Design one half of a clamp that holds carbon tube, 22 mm outside with a 1 mm wall, midway between two flat plates 34 mm apart. Two identical halves face each other across the tube. M3 bolts, 15 mm either side of the tube's axis, run through plates and halves alike, tightened to 0.6 N m above the lock nuts' running torque.

The same piece serves booms, legs, a camera and aerials on a research drone, 76 pieces a year. The hardest-worked clamp, on a leg when one foot takes a hard landing, bears about 510 N across the tube. Stock tube may run slightly under size and must still be gripped. At some places a small end plate is screwed to the clamp's face with M2.5 screws at ±9 mm across and ±11 mm up and down from the tube's axis.

Grip must come from the bolts' tension and not from the tube's exact size. Each half therefore stops 0.25 mm short of the middle, and the 0.5 mm split stays open on a thin tube. At 0.6 N m a bolt pulls about 0.6 / (0.2 × 0.003) = 1,000 N, so the pair presses the tube with 2,000 / (22 × 5) = 18 MPa.

I mill it from 6061-T6, 38 mm wide and 5 mm thick. An extrusion die wouldn't pay at 76 a year. The flat crown sits 17 mm from the tube's axis, against the plate. Between bore and bolt hole 2.4 mm of metal remains. The waists in the sides save a little weight and just break into the bolt holes.

Every half has the two M2.5 threads in its face, though few use them: one part number is worth more than two saved holes.

CAD program (build123d, mm):

```python
"""Tube clamp."""

from functools import cache
from build123d import *

TUBE_D = 22
M3_CLEAR = 3.2
CLAMP_W, CLAMP_H, CLAMP_T = 38, 34, 5
CLAMP_GAP = 0.5  # the split stays open on the smallest stock tube
CLAMP_WAIST = (16.2, 4, 11.5)  # from the middle, from and to above the split
BOLT_PITCH = 30
FACE_HOLES = (18, 22)
CUT = Mode.SUBTRACT


def grid(dx, dy, y=0):
    return [(sx * dx / 2, y + sy * dy / 2) for sy in (-1, 1) for sx in (-1, 1)]


@cache
def clamp_outline():
    waist_x, waist_low, waist_high = CLAMP_WAIST
    with BuildSketch() as outline:
        with Locations((0, CLAMP_GAP / 2)):
            Rectangle(CLAMP_W, (CLAMP_H - CLAMP_GAP) / 2, align=(Align.CENTER, Align.MIN))
        Circle(TUBE_D / 2, mode=CUT)
        with Locations(*[(s * (waist_x + 6), (waist_low + waist_high) / 2) for s in (-1, 1)]):
            RectangleRounded(12, waist_high - waist_low, 1.7, mode=CUT)
        fillet(outline.vertices().filter_by(lambda v: abs(v.X) > CLAMP_W / 2 - 0.01), 0.8)
    return outline.sketch


@cache
def make_tube_clamp():
    """Half of a split clamp; the tube runs along Z.

    Its bolts are drawn up in turn to 0.6 N m above their nuts' running torque. That torque sets the squeeze: the halves don't meet.
    """
    outline = clamp_outline()
    with BuildPart() as clamp:
        extrude(outline, CLAMP_T / 2, both=True)
        with Locations(Plane.ZX):
            with Locations((0, -BOLT_PITCH / 2), (0, BOLT_PITCH / 2)):
                Cylinder(M3_CLEAR / 2, CLAMP_H, mode=CUT)
        with Locations(*grid(*FACE_HOLES)[2:]):
            Cylinder(2.5 / 2, CLAMP_T, mode=CUT)  # M2.5
    return clamp.part


result = make_tube_clamp()
```
